The crane on our teaching vehicle turns with an upright gearmotor shaft. Its foot is an ash block, 28 mm wide and 11 mm thick, and wood alone would soon work loose on the shaft. Please design the piece between them.

Shaft: 5.95 mm diameter with a flat 0.5 mm deep. It reaches 10.8 mm above the foot's underside, which is the datum. The foot is centred on the shaft across its width, and a nut lies 1 mm below the underside, so nothing may stick out there.

Torque is 0.3 Nm in normal use and 1 Nm if the motor's clutch sticks, in both directions. The crane must come off the shaft again with a hand tool reaching in from the foot's flank. We build 120 vehicles a year, one piece in each.

A steel ring spreads the shaft's torque over enough wood. It is turned from 11SMnPb30 bar, 12 mm across and 9 mm long, and blackened. The bore is reamed to 6 mm for the 5.95 mm shaft.

The ring is glued into a seat in the foot's underside. Its outer surface is π x 12 x 9 = 339 mm², so 1 Nm loads the glue with 1,000/(339 x 6) = 0.5 MPa. At 9 mm long it stays inside the 11 mm block.

One M3 hole at mid-height takes a set screw that bears on the shaft's flat. A 10 mm screw reaches about 6.5 mm beyond the ring into the wood, so it also keys ring and foot together should the glue fail. Loosening it from the flank frees the crane.

The model, in CadQuery:

```python
"""Slew hub."""

import cadquery as cq

bore = 6
slew_hub_d = 12
slew_hub_l = 9


def ring(outer, inner, length):
    return cq.Workplane("XY").circle(outer / 2).circle(inner / 2).extrude(length)


outer = slew_hub_d
length = slew_hub_l

# M3 set screw
set_screw = (
    cq.Workplane("XZ", origin=(0, outer / 2, length / 2))
    .circle(3 / 2)
    .extrude(outer / 2)
)

result = ring(outer, bore, length).cut(set_screw)
```
